A cleaning robot's lower body needs a rear closing piece between its long front cover and the squeegee. Datum: the seam with the front cover, y rearward, z from the floor.

1. At the seam, continue the front cover's outside, which is about 460 mm wide there, with a 0.6 mm gap.
2. The upper shell's edge lies above at z 187; leave 0.6 mm there too.
3. Stand on the chassis at z 163. It offers screws from below at x ±150, y 30.
4. A 32 mm suction hose rises near x 0, y 40 to 60, and moves as the squeegee lifts and swings.
5. The raised squeegee's knobs come up to z 133 inside this piece.
6. A reversing robot may press it against a wall with 150 N.
7. Splashed daily. 2,000 a year.

The piece is a curved wall with a flat top rim, injection-moulded in PC-ABS with 3 mm walls. It reaches about 84 mm back from the seam.

The wall runs from z 131 up to z 186.4, just under the shell. The underside is open, so the raised knobs can enter. A wide opening in the top gives the moving hose room on all sides; the rim left around it stiffens the wall.

Two bosses hang from the rim and stand on the chassis at z 163, about 20 mm long. A 150 N push gives each 75 N. A wall meets the piece between its lower edge at z 131 and its crease at z 157, which lie 52 and 26 mm below the bosses' upper ends. On a bare boss nearly 9 mm thick that would be about 59 MPa for a push at the edge and 30 MPa at the crease, and PC-ABS stands about 50. So each boss has a rib 20 mm high, from the boss back to the wall and from the rim down to the chassis. It is 1.8 mm thick at the rim and 1.5 mm at its foot, to leave the mould. 75 x 42 mm on that rib, with the push itself, is about 31 MPa. The screws come from below, so none shows outside.

The model, in CadQuery:

```python
"""Tail cover. y runs rearward and z up from the floor, but the seam with the front cover, here called the base cover, lies at y = 256.
The rear half of the robot's base is drawn first, and only what lies behind the seam is kept."""

import math
import cadquery as cq

WALL = 3  # all large mouldings
SEAM = 0.6  # gap between two panels
WAIST_Y = 30  # widest section, and the seam between front shell and side panels
TAIL_SEAM_Y = 256  # between base cover and tail cover
# plans behind the waist: half width, rearmost y, and the powers of the curve across and along
SKIRT_PLAN = (249, 341, 2.9, 5.2)
CREASE_PLAN = (247, 339, 2.9, 5.2)
HIP_PLAN = (238, 330, 3, 5.2)  # grey shell at its foot, with the rear bulge
NECK_PLAN = (220, 276, 3.8, 6)
LIP_Z, BAND_Z = 62, 131  # lip over the bumper, top of the side covers
SIDE_CREASE_Z = 157
SLOT_Z = 176  # lidar slot
HIP_Z = 187  # foot of the grey shell
RIM_Z = 611
STATIONS = 36  # steps of a rail round each half of the body


def step(t):
    """A smooth rise from 0 at t = 0 to 1 at t = 1."""
    t = min(max(t, 0), 1)
    return t * t * (3 - 2 * t)


def mix(a, b, t):
    return a + (b - a) * t


def reach(plan, angle, taper=0.0):
    """Distance from the body's upright axis to a plan, at an angle from straight ahead."""
    side, rear, p, q = plan
    across, along = abs(math.sin(math.radians(angle))), abs(math.cos(math.radians(angle)))
    low, high = 0, 500
    while high - low > 1e-7:
        r = (low + high) / 2
        outside = (r * across / (side - taper * r * along)) ** p + (r * along / (rear - WAIST_Y)) ** q > 1
        low, high = (low, r) if outside else (r, high)
    return low


def slant(plan, angle):
    """How much longer a step is along the radius than square to the plan."""
    return math.hypot(1, (reach(plan, angle + 1) - reach(plan, angle - 1)) / math.radians(2) / reach(plan, angle))


def spot(angle, r, z=0):
    return cq.Vector(r * math.sin(math.radians(angle)), WAIST_Y - r * math.cos(math.radians(angle)), z)


def inward(points, depth, stretch):
    """A section (radius, height), listed from below, moved inward by a depth; its ends keep their height."""
    ways = [cq.Vector((b[0] - a[0]) / stretch, b[1] - a[1]).normalized() for a, b in zip(points, points[1:])]
    moved = []
    for k, (r, z) in enumerate(points):
        if k in (0, len(ways)):
            moved.append((r - depth * stretch / abs(ways[min(k, len(ways) - 1)].y), z))
        else:
            mitre = (ways[k - 1] + ways[k]) * (1 / (1 + ways[k - 1].dot(ways[k])))
            moved.append((r - depth * stretch * mitre.y, z + depth * mitre.x))
    return moved


def shell_reach(angle, z):
    """The grey wall leans in toward the top. At the rear it stands out nearly upright."""
    taper, aft = 0.012, 90 - abs(angle - 180)
    t = (z - HIP_Z) * (1 - 0.85 * step((aft - 30) / 22)) / (RIM_Z - HIP_Z)
    return mix(reach(HIP_PLAN, angle, taper), reach(NECK_PLAN, angle, taper), t)


def base_section(angle):
    edge = shell_reach(angle, HIP_Z + 3)
    crease = (reach(CREASE_PLAN, angle), SIDE_CREASE_Z)
    shoulder = (mix(crease[0], edge, 0.45), mix(crease[1], HIP_Z, 0.45))
    over = (mix(shoulder[0], edge, 1.25), mix(shoulder[1], HIP_Z, 1.25))
    return [(reach(SKIRT_PLAN, angle) - 0.4, LIP_Z + 4), crease, shoulder, over]


def base_room(depth):
    """The solid inside the skin behind the waist, or inside a surface that lies a depth under it, up to the grey shell."""
    columns = []
    for k in range(STATIONS + 1):
        angle = 90 + 180 * k / STATIONS
        section = inward(base_section(angle), depth, slant(CREASE_PLAN, angle))
        columns.append([spot(angle, r, z) for r, z in section])
    rails = []
    for rail in zip(*columns):
        curve = cq.Edge.makeSpline(list(rail), parameters=list(range(STATIONS + 1)))
        rails.append(cq.Wire.assembleEdges([curve, cq.Edge.makeLine(rail[-1], rail[0])]))
    below_foot = cq.Workplane("XY").box(800, 400, HIP_Z - SEAM - depth, centered=(True, False, False))
    return cq.Workplane(obj=cq.Solid.makeLoft(rails, True)).intersect(below_foot)


T3 = 3
CHASSIS_Z = 160
PILOT = 3.3
SCREW_X, SCREW_Y = 150, 286
BOSS_D, BOSS_L = 8.4, 25

# all behind the seam and above the side covers
behind_seam = cq.Workplane("XY", origin=(0, TAIL_SEAM_Y + SEAM / 2, BAND_Z)).box(800, 200, 100, centered=(True, False, False))
cover = base_room(0.0).intersect(behind_seam).cut(base_room(WALL))

# Moulded bosses with draft, that start a distance under screw heads
boss = cq.Workplane(
    obj=cq.Solid.makeCone(BOSS_D / 2, (BOSS_D + BOSS_L / 50) / 2, BOSS_L, cq.Vector(SCREW_X, SCREW_Y, CHASSIS_Z + T3), cq.Vector(0, 0, 1))
)
# Ribs with draft, from the bosses behind the seam back into the wall: they take a push on its lower edge
rib = (
    cq.Workplane("XZ", origin=(SCREW_X, SCREW_Y, 0))
    .polyline([(0.75, CHASSIS_Z + T3), (0.9, HIP_Z - WALL), (-0.9, HIP_Z - WALL), (-0.75, CHASSIS_Z + T3)])
    .close()
    .extrude(-60)
)
supports = boss.union(rib).intersect(base_room(WALL / 2))
cover = cover.union(supports).union(supports.mirror("YZ"))

pilot = cq.Workplane(
    obj=cq.Solid.makeCone(PILOT / 2, (PILOT - BOSS_L / 55) / 2, BOSS_L + 0.2, cq.Vector(SCREW_X, SCREW_Y, CHASSIS_Z + T3 - 0.2), cq.Vector(0, 0, 1))
).intersect(base_room(WALL - 0.4))
cover = cover.cut(pilot).cut(pilot.mirror("YZ"))

# opening for posts, wheels, battery and hose
half = [(199, 206), (199, 250), (130, 272), (110, 312), (60, 320)]
opening = (
    cq.Workplane("XY", origin=(0, 0, SLOT_Z + 4))
    .polyline(half + [(-x, y) for x, y in half[::-1]])
    .close()
    .extrude(50)
    .edges("|Z")
    .fillet(8)
)

result = cover.cut(opening)
```
